The job is the moving arm of a 6 A, 690 V changeover switch. It flips through 31 degrees and rests on one of two fixed contacts.

Take the pivot line at its foot as zero, with height measured up the arm. It rocks in a V-shaped brass seat of 0.8 mm inside radius. The seat has two prongs, each 1.3 mm wide, with 3.4 mm between them. A tension spring, 3 mm across with hooks of 0.5 mm wire, comes up between the prongs and pulls on the arm's centre line at height 11.8, with 3.8 to 9 N. The fixed contacts meet the arm at height 14.2, one from each side. Silver-nickel buttons, 3 mm across and 1 mm high, are available for welding on. If a contact sticks, a plastic heel pushes the arm at one edge, about 4 mm up. Above the pivot, 16.5 mm is free. Yearly need: 20,000.

The arm must stand on two feet and let a spring run up its middle, so it is a fork with a solid head. It stays flat, which makes it one job for a progressive die that blanks it and coins its feet round, from brass C260 0.5 mm thick.

The arm is 6 mm wide. A slot of 3.4 mm clears the 3 mm spring by 0.2 on each side, and leaves two legs of 1.3 mm that match the seat's prongs. Together they carry the current through 2 x 1.3 x 0.5 = 1.3 mm². The feet are rounded to 0.2 mm, so they roll in the 0.8 mm V.

A 1.1 mm hole at height 11.8 takes the hook, with 1.1 mm of metal between hole and slot. Level with the hole the head narrows to 4 mm, and it carries a button on each face at 14.2. The arm ends at 15.8, just past the buttons. It is silver plated after they are welded on, because current also passes through the loose feet.

The model, in build123d:

```python
"""Switch blade."""

from build123d import *

SWITCH_W = 6
FORK_W = 3.4
TAIL_BAR_W = 4
BLADE_T = 0.5
BLADE_L = 15.8
FORK_L = 10.4
BLADE_EYE = 11.8
HOOK_EYE_D = 1.1


def discs(places, d):
    with BuildSketch() as sketch:
        with Locations(*places):
            Circle(d / 2)
    return sketch.sketch


def blade_plan():
    foot = (Align.CENTER, Align.MIN)
    with BuildSketch() as plan:
        with Locations((0, -BLADE_T / 2)):
            Rectangle(SWITCH_W, BLADE_EYE, align=foot)
            Rectangle(TAIL_BAR_W, BLADE_L + BLADE_T / 2, align=foot)
            Rectangle(FORK_W, FORK_L, align=foot, mode=Mode.SUBTRACT)
        fillet([v for v in plan.vertices() if v.Y > 0], 0.4)
        add(discs([(0, BLADE_EYE)], HOOK_EYE_D), mode=Mode.SUBTRACT)
    return plan.sketch


with BuildPart() as blade:
    with BuildSketch(Plane.YZ):
        add(blade_plan())
    extrude(amount=BLADE_T / 2, both=True)
    fillet(blade.edges().filter_by(Axis.Y).group_by(Axis.Z)[0], 0.2)

result = blade.part
```
